Two small lead connectors must be held at the open rear of a motor, where a fitter can plug them by hand. Seen from behind, with the shaft's axis as origin and y up, there are two flat ledges with M2.5 threads at (±8, -25.2). A six-way header, 6.85 x 9.85 mm, belongs 23.5 mm from the axis at 315 degrees, and a two-way one, 6.85 x 3.85 mm, at 225 degrees. Their long ears reach 2 mm past each side, snap behind a 1.5 mm panel, and a catch on the outer face shows which way round they go. An encoder 31 mm across stands on the axis, and its screw at (0, -20), with a 4.5 mm head just below the ledges' level, must stay within reach of a key. The encoder goes in from behind after the connectors, and the lug of its spring plate, 6.4 mm wide and rounded about that screw, must pass. The walls are 29.9 mm from the axis at the sides and below. We need 6,000 a year.

The headers' ears want a 1.5 mm panel, and the ledges lie in one plane, so a flat stamping does the whole job. Galvanised DX51D is stiff enough for plugging by hand. One stroke of a compound die pierces and blanks it.

A bar lies across the two ledges, with 2.9 mm holes for the M2.5 screws. From its ends a wing turns up round each header. Both wings have the size that the six-way header needs, which leaves about 2.4 mm of steel round its window.

The windows are 7.35 mm deep, and 13.95 and 7.95 mm long, so the headers go in with their ears and 0.1 mm to spare. A notch in the outer edge takes the catch, so each header enters one way only. A round bite of 4 mm radius in the bar leaves the encoder's screw open to a key and lets the encoder's lug, of 3.2 mm radius, pass. The bracket can shift 0.2 mm on its screws, so a bite of 3.3 mm radius, which clears the lug by only 0.1 mm, would let it catch on the bar. This one leaves at least 0.5 mm with the bracket shifted and turned as far as its screws allow, so threads a little out of place do no harm. The bar's upper edge stays 3.2 mm from the encoder.

CAD program (CadQuery, mm):

```python
"""Header bracket. Holds both headers at the end bell's mouth, away from the winding's heat; a notch for its catch lets each in one way."""

import math
import cadquery as cq

M25_CLEAR = 2.9
POST_R = 20
POST_ANGLES = (90, 270)
LEDGES = [(8, -25.2), (-8, -25.2)]
BRACKET_T = 1.5
BRACKET_BAR, BRACKET_WING = (6.5, -3.8), (-6.2, 7.3, 9.4)  # its edges, from the screws and from a header's middle
HEADER_R, HEADER_PITCH, HEADER_WALL = 23.5, 3, 0.85
PHASE_HEADER, SENSOR_HEADER = (3, 315), (1, 225)  # pairs of ways, and angle
EAR_REACH = 2


def polar(r, angle):
    return r * math.cos(math.radians(angle)), r * math.sin(math.radians(angle))


POSTS = [polar(POST_R, a) for a in POST_ANGLES]


def header_size(pairs):
    return 2 * HEADER_PITCH + HEADER_WALL, pairs * HEADER_PITCH + HEADER_WALL


def header_window(pairs):
    depth, width = header_size(pairs)
    notch = cq.Workplane("XY").center(depth / 2, 0).rect(3, 3).extrude(BRACKET_T)
    return (
        cq.Workplane("XY")
        .rect(depth + 0.5, width + 2 * EAR_REACH + 0.1)
        .extrude(BRACKET_T)
        .union(notch)
        .edges("|Z")
        .fillet(0.5)
    )


def bracket_plate():
    """A bar on the two ledges, with a wing round each header."""
    c, s = polar(1, PHASE_HEADER[1])
    reach = BRACKET_WING[2]
    wing = [(c * (HEADER_R + r) - s * reach, s * (HEADER_R + r) + c * reach) for r in BRACKET_WING[:2]]
    top, bottom = (LEDGES[0][1] + y for y in BRACKET_BAR)
    side = [(wing[0][0] + top - wing[0][1], top), *wing, (wing[1][0] + bottom - wing[1][1], bottom)]

    lug_r = 4  # the encoder's lug, of 3.2 radius, passes here
    lug_y = POSTS[1][1]
    mouth = math.sqrt(lug_r**2 - (top - lug_y) ** 2)
    plate = (
        cq.Workplane("XY")
        .moveTo(mouth, top)
        .threePointArc((0, lug_y - lug_r), (-mouth, top))
        .polyline([(-x, y) for x, y in side] + side[::-1], includeCurrent=True)
        .close()
        .extrude(BRACKET_T)
        .edges("|Z")
        .fillet(0.8)
    )
    for pairs, angle in (PHASE_HEADER, SENSOR_HEADER):
        window = header_window(pairs).translate((HEADER_R, 0, 0))
        plate = plate.cut(window.rotate((0, 0, 0), (0, 0, 1), angle))
    return plate


result = (
    bracket_plate()
    .faces(">Z")
    .workplane(origin=(0, 0, 0))
    .pushPoints(LEDGES)
    .hole(M25_CLEAR)
)
```
